The lower cover of an indoor robot's base hides wheels, battery and boards, and takes kicks and wet mops. 2,000 are needed a year.

Datum: the floor under the base's centre; x left, y rearward, z up.

- Base plate: underside at z 40, with six M4 threads for this cover at x ±86, y -128; x ±164, y 28; and x ±39, y 154. A lid closes the top at z 154; its edge is about 376 x 383 mm, with corner radii near 42 mm.
- Drive wheels: 140 x 44 mm, at x ±129, y -90, z 70.
- Casters: 50 x 20 mm wheels trailing 18 mm behind swivels at x ±120, y 106. They swing all round, and move 7.5 mm back as they rise.
- A roller, 20 x 30 mm, at y -168 reaches down to z 18, under a plate of 56 x 26 mm.
- The battery, 136 mm wide and from z 44 to 104, leaves rearward. So does its steel gate, 128 mm wide, which passes between z 44.5 and 128.5.
- A door of 152 x 97 mm, centred at z 86.5, closes that way from outside.
- Cooling air enters low down.
- At least 20 mm clear of the floor, and within 450 x 450 mm.

One ABS moulding, 3 mm thick, goes all round, so mop water meets no joint on the flanks. It runs from 32 to 154 mm high and narrows downward. That gives the outside its draft and draws the foot in from shoes and sills.

The floor is closed except where something must pass. The wheels get openings of 52 x 132 mm. The casters get slots 91 mm wide, stretched by the 7.5 mm that they move back. The roller gets a window of 58 x 21 mm. Eleven slots of 4 x 40 mm between the drive wheels let air in.

At the rear, a flat 160 mm wide gives the door an even seat in the curved wall. Its doorway, 140 x 87 mm, leaves 2 mm beside the battery and 1.5 mm over and under the gate. A slide forms flat and doorway: the doorway pierces an upright wall, and the flat has no draft for a mould half that leaves downward.

Six hollow bosses rise 8 mm to the base plate. Screws enter from below, with their heads sunk in the bosses.

CAD program (CadQuery, mm):

```python
"""Skirt."""

from math import cos, radians, sin, tan
import cadquery as cq

SIDES = (1, -1)  # left, right; the front is -y


def pair(*spots):
    """Each spot, and its mirror image on the right."""
    return [(side * x, *rest) for x, *rest in spots for side in SIDES]


def slope(angle):
    return tan(radians(angle))


SHELL_WALL = 3
WALL = 2.5
WELL_D = 10  # recess for a screw head
THICK = 4
CLEAR = {3: 3.4, 4: 4.5, 5: 5.5, 6: 6.6}  # ISO 273, medium
CORNER_R, BOW = 45, 12
BASE_X, BASE_Y = 132, 136  # centres of the corner rounds
SKIRT_Z, LID_Z, SKIRT_CHAMFER, SKIRT_BLEND = 32, 154, 7, 2
SKIRT_TUCK = (4, 5.5, 23)  # how far side, front and rear draw in at the bottom
NICHE_W, NICHE_Y, NICHE_TOP = 160, 165, 138  # flat for the battery door
LOWER_Z = 40
BED_Z = LOWER_Z + THICK
SKIRT_SCREWS = pair((86, -128), (164, 28), (39, 154))
WHEEL_X = 129
WHEEL_Y = -90
WHEEL_D = 140
WHEEL_W = 44
ROLLER_AT = (0, -168)
ROLLER_D = 20
ROLLER_PLATE = (56, 26, 4)
CASTER_X = 120
CASTER_Y = 106
CASTER_WELL_D = 91
CASTER_SHIFT = 7.5  # the wheel moves back so far as its arm rises
CARRIER_Z = 80
CARRIER_AT = (0, -6.5)
DOORWAY = (140, 87, 4)


def plan(z, x, front, rear, r):
    """The robot's plan: rounds of radius r about four corner centres, and a bowed side from each to the next."""
    centres = [(x, front), (x, rear), (-x, rear), (-x, front)]

    def on_round(k, angle):
        u, v = centres[k % 4]
        turn = radians(90 * k + angle)
        return (u + r * sin(turn), v - r * cos(turn))

    outline = cq.Workplane("XY", origin=(0, 0, z)).moveTo(*on_round(0, BOW))
    for k in range(4):
        outline = outline.threePointArc(on_round(k, 45), on_round(k, 90 - BOW))
        outline = outline.tangentArcPoint(on_round(k + 1, BOW), relative=False)
    return outline.close().val()


def taper(spots, d, height, draft):
    """Bosses that stand on the skirt's underside, with d at their free end."""
    return (
        cq.Workplane("XY", origin=(0, 0, SKIRT_Z))
        .pushPoints(spots)
        .circle(d / 2 + height * slope(draft))
        .extrude(height, taper=draft)
    )


def skirt_plan(z, inset):
    down = (LID_Z - z) / (LID_Z - SKIRT_Z)
    side, front, rear = (tuck * (0.35 * down + 0.65 * down**2) for tuck in SKIRT_TUCK)
    return plan(z, BASE_X - side, front - BASE_Y, BASE_Y - rear, CORNER_R - inset)


def niche(inset=0):
    """The flat at the back of the skirt that takes the battery door."""
    lean = (LID_Z - SKIRT_Z + 10) * slope(0.55) * bool(inset)
    sections = []
    for z, grow in ((SKIRT_Z - 5, inset + lean), (LID_Z + 5, inset)):
        half, y = NICHE_W / 2 + 0.85 * grow, NICHE_Y - grow
        corners = [(-half, y), (half, y), (half + 10, y + 50), (-half - 10, y + 50), (-half, y)]
        section = cq.Sketch().polygon(corners).vertices("<Y").fillet(4 + inset).reset()
        sections.append(section.moved(cq.Location(cq.Vector(0, 0, z))))
    above = (
        cq.Workplane("XY", origin=(0, NICHE_Y, NICHE_TOP + inset))
        .transformed(rotate=(5, 0, 0))
        .rect(400, 400)
        .extrude(50)
    )
    return cq.Workplane("XY").placeSketch(*sections).loft(ruled=True).cut(above)


def skirt_form(inset=0):
    low, high = SKIRT_Z + inset, LID_Z + inset
    body = cq.Solid.makeLoft([skirt_plan(z, inset) for z in (low, (low + high) / 2, high)])
    return (
        cq.Workplane(obj=body)
        .faces("<Z")
        .edges()
        .chamfer(SKIRT_CHAMFER - 0.6 * inset)
        .cut(niche(inset))
    )


def niche_holes():
    """The doorway that the battery door covers; battery and gate pass it."""
    width, height, radius = DOORWAY
    return (
        cq.Workplane("XY", origin=(CARRIER_AT[0], NICHE_Y, CARRIER_Z - CARRIER_AT[1]))
        .box(width, 16, height)
        .edges("|Y")
        .fillet(radius)
    )


def underside(x=0, y=0):
    return cq.Workplane("XY", origin=(x, y, SKIRT_Z))


DEPTH = BED_Z - SKIRT_Z

wheel_holes = (
    underside()
    .pushPoints(pair((WHEEL_X, WHEEL_Y)))
    .rect(WHEEL_W + 8, WHEEL_D - 8)
    .extrude(DEPTH)
    .edges("|Z")
    .fillet(10)
)
caster_holes = (
    underside()
    .pushPoints(pair((CASTER_X, CASTER_Y + CASTER_SHIFT / 2)))
    .slot2D(CASTER_SHIFT + CASTER_WELL_D, CASTER_WELL_D, 90)
    .extrude(DEPTH)
)
roller_hole = (
    underside(*ROLLER_AT)
    .rect(ROLLER_PLATE[0] + 2, ROLLER_D + 1)
    .extrude(DEPTH)
    .edges("|Z")
    .fillet(10)
)
screw_holes = underside().pushPoints(SKIRT_SCREWS).circle(CLEAR[5] / 2).extrude(DEPTH)
air_inlet = underside(0, WHEEL_Y).rarray(10, 1, 11, 1).slot2D(40, 4, 90).extrude(DEPTH)

skirt = (
    skirt_form()
    .faces(">Z")
    .edges()
    .fillet(SKIRT_BLEND)
    .cut(skirt_form(SHELL_WALL))
    .union(taper(SKIRT_SCREWS, WELL_D + 2 * WALL, LOWER_Z - SKIRT_Z, 2))
    .cut(taper(SKIRT_SCREWS, WELL_D, LOWER_Z - SKIRT_Z - WALL, 2))
    .cut(wheel_holes)
    .cut(caster_holes)
    .cut(roller_hole)
    .cut(screw_holes)
    .cut(air_inlet)
    .cut(niche_holes())
)

result = skirt
```
